A vacuum gripper carries ten small rubber cups under a plastic frame. This part joins one cup to its boss and leads the air through. Heights are from the boss's mouth.

- Above: a reamed bore of 13.5 mm, 4.3 mm deep, then a brass insert with a G1/8 thread, its face 3.8 mm in and 7 mm long. Neither the insert's thread nor its outside is airtight.
- Below: a silicone cup whose top face must sit 7.5 mm under the mouth. Its bore is 5.8 mm for 3.5 mm, then opens to 8.4 mm; the next 3.7 mm are free.
- Pull on the cup: 4.5 N, at 0.6 bar of vacuum.
- Worn cups are changed by hand, and the joint is tightened with an ordinary spanner.
- 2,500 a year.

The insert leaks, so the seal has to sit in front of it. A 13.3 mm pilot fills the reamed mouth and carries a groove 2.15 mm wide and 11.1 mm across at its root, for an 11 × 1.5 O-ring. Behind the pilot a shoulder tightens on the brass, not on plastic, and the hexagon stays 1.5 mm clear of the boss.

I turn it from 14 mm hexagon bar in aluminium, so the spanner flats come with the stock. The hexagon is 6 mm high, and its underside sets the cup's height.

The cup's 5.8 mm bore stretches 10% on a 6.4 mm neck and is held by an 8 mm barb with a tapered nose. The air way is 5.5 mm through the thread and narrows inside the hexagon to 3.5 mm for the barb. At 5.5 mm the neck would keep a wall of only 0.45 mm; now it has 1.45 mm.

The model, in build123d:

```python
"""Cup fitting, upright as in use. z = 0 is the hexagon's upper face, 1.5 mm below the boss's mouth."""

from math import cos, radians, tan
from build123d import *

G18 = (9.73, 0.907)  # G1/8, ISO 228
CUP_SEAT_D = 13.5
CUP_INSERT_AT = 3.8
DRILL_POINT = tan(radians(31))  # depth of a 118 degree point for each millimetre of radius
HEX, HEX_HIGH = 14, 6
FITTING_GAP, FITTING_GROOVE, FITTING_THREAD, FITTING_BORE, FITTING_WAY = 1.5, 2.2, 6.5, 3.5, 5.5
BARB_NECK, BARB_D, BARB_AT, BARB_LENGTH = 6.4, 8, 3.5, 6
CORD = 1.5
GROOVE = 2.15
GROOVE_DEPTH = 0.8 * CORD  # from the seat's wall: 20% squeeze


def turned(corners, rounds=()):
    """A solid of revolution about z. A corner is (radius, z), or (radius, z, R) if an arc leads to it; rounds are (corner, R)."""
    with BuildPart() as solid:
        with BuildSketch(Plane.XZ) as section:
            with BuildLine():
                for start, end in zip(corners, corners[1:] + corners[:1]):
                    RadiusArc(start[:2], end[:2], -end[2]) if len(end) == 3 else Line(start[:2], end)
            make_face()
            for index, radius in rounds:
                fillet(section.vertices().sort_by_distance(corners[index])[0], radius)
        revolve(axis=Axis.Z)
    return solid.part


def male(thread, start, length, way=1):
    """Corners of a threaded spigot that stands on a shoulder at start: relief, thread and chamfer, from the shoulder outward."""
    r, pitch = thread[0] / 2, thread[1]
    root, relief = r - round(0.75 * pitch, 1), 2 if pitch < 1.5 else 3.15
    return [(root, start), (root, start + way * relief), (r, start + way * relief), (r, start + way * (length - r + root)), (root, start + way * length)]


def grooved(r, seat, start):
    """Corners of an O-ring groove, ISO 3601-2, in a diameter that slides into seat."""
    root = seat / 2 - GROOVE_DEPTH
    return [(r, start), (root, start), (root, start + GROOVE), (r, start + GROOVE)]


FITTING_CORNER = HEX / 2 / cos(radians(30))
FITTING_BARB = [(BARB_NECK / 2 - 0.3, -HEX_HIGH - BARB_LENGTH), (BARB_D / 2, -HEX_HIGH - BARB_AT - 0.5), (BARB_D / 2, -HEX_HIGH - BARB_AT),
                (BARB_NECK / 2, -HEX_HIGH - BARB_AT), (BARB_NECK / 2, -HEX_HIGH)]
FITTING_HEAD = [(HEX / 2, -HEX_HIGH), (FITTING_CORNER + 0.1, -HEX_HIGH + 0.7), (FITTING_CORNER + 0.1, -0.7), (HEX / 2, 0)]
FITTING_PILOT, FITTING_SHOULDER = CUP_SEAT_D / 2 - 0.1, FITTING_GAP + CUP_INSERT_AT
FITTING_TOP = FITTING_SHOULDER + FITTING_THREAD
FITTING_STUD = [(FITTING_PILOT, 0), *grooved(FITTING_PILOT, CUP_SEAT_D, FITTING_GROOVE), (FITTING_PILOT, FITTING_SHOULDER - 0.3), (FITTING_PILOT - 0.3, FITTING_SHOULDER),
                *male(G18, FITTING_SHOULDER, FITTING_THREAD)]
FITTING_WAY_END = 1 - HEX_HIGH / 2

way, bore = FITTING_WAY / 2, FITTING_BORE / 2
inside = [(way, FITTING_TOP), (way, FITTING_WAY_END), (bore, FITTING_WAY_END - (way - bore) * DRILL_POINT), (bore, -HEX_HIGH - BARB_LENGTH)]
with BuildPart() as fitting:
    add(turned(FITTING_BARB + FITTING_HEAD + FITTING_STUD + inside))
    with BuildSketch():
        RegularPolygon(HEX / 2, 6, major_radius=False)
    extrude(amount=HEX_HIGH + BARB_LENGTH, both=True, mode=Mode.INTERSECT)

result = fitting.part
```
